Two carbon leaves in a prosthetic foot are held by two M6 × 12 countersunk screws, A4-80, tightened to 5.3 kN each. Design the nut; it goes in from below.

Heights are from the face where the leaves meet. The lower leaf is 5.5 mm thick with a 9 mm hole for each screw. The holes are 20 mm apart, 10 mm from the leaf's sides and 14 mm from its end. The upper leaf has an 8 mm hole, straight for 3.6 mm before the countersink starts. The screw's head ends 6.3 mm up, 0.2 mm below the upper leaf's top, and its tip is 5.7 mm down. Its thread may run out as low as 0.5 mm below the joint face.

Running also slides the leaves against each other with 2,300 N over both screws, which the screws should not feel. The nut must not turn or split the laminate. A polymer sole lies about 5 mm under the lower leaf and can touch in an overload. Salt water. 4,000 a year.

Clamp load, shear and thread run-out shape this nut.

- **Clamp:** an 18 mm flange covers about 190 mm² of laminate, but it is too thin to spread 5.3 kN evenly. At an even 28 MPa its root would bend at over 1,000 MPa, and the cold-drawn stainless bar yields at 500 MPa. So it dishes slightly, and the load gathers round the barrel. On a ring only 2 mm wide, 69 mm², that is 77 MPa, and carbon laminate stands about 200 MPa across its plies.
- **Shear:** a spigot 7.8 mm across reaches 2 mm into the upper leaf as a dowel. Its chamfer leaves 1.7 mm bearing, so half of 2,300 N on 7.8 × 1.7 mm is 87 MPa.
- **Run-out:** the spigot is bored 6.1 mm, 2.5 mm deep, so the screw's unfinished thread never jams before its head seats. About 5.2 mm of thread still engage.

The barrel is 8.8 mm in a 9 mm hole, which leaves a film of epoxy. That stops it turning, where a press fit would split the plies. The flange is a cone only 1.5 mm high with a flat face, so it lands softly on the sole.

All of it is round, so it is turned, bored and tapped on the bar.

The part in OpenSCAD (millimetres):

```openscad
// Flanged insert, flange down; z = 0 is the lower leaf's underside, 5.5 mm below the face where the leaves meet. It is potted in both leaves with epoxy, so it has no play and cannot turn with the screw; a press fit would split the plies.

$fn = 96;

heel_t = 5.5;  // the lower leaf
screw_d = 6;

// a low cone, which lands flat on the sole in an overload
insert_d = 9;
flange_d = 18;
flange_t = 1.5;
flange_rim = 1;
flange_face = 8;

// each insert reaches into the upper leaf as a dowel, so that the screws take no shear
spigot_d = 8;
spigot_l = 2;
insert_shoulder = heel_t - 0.4;
insert_l = heel_t + spigot_l;

// the spigot is bored clear of the screw's thread run-out, so that the head seats and clamps
relief_d = 6.1;
relief_l = 2.5;

glue_play = 0.2;
insert_lead = 0.3;
insert_step = 1;

barrel = (insert_d - glue_play) / 2;
spigot = (spigot_d - glue_play) / 2;
eps = 0.01;

module insert() {
    difference() {
        rotate_extrude()
            polygon([
                [0, -flange_t],
                [flange_face / 2, -flange_t],
                [flange_d / 2, -flange_rim],
                [flange_d / 2, 0],
                [barrel, 0],
                [barrel, insert_shoulder - insert_step],
                [spigot, insert_shoulder],
                [spigot, insert_l - insert_lead],
                [spigot - insert_lead, insert_l],
                [0, insert_l]
            ]);
        translate([0, 0, -flange_t - eps])
            cylinder(d = screw_d, h = flange_t + insert_l + 2 * eps);
        translate([0, 0, insert_l - relief_l])
            cylinder(d = relief_d, h = relief_l + eps);
    }
}

insert();
```
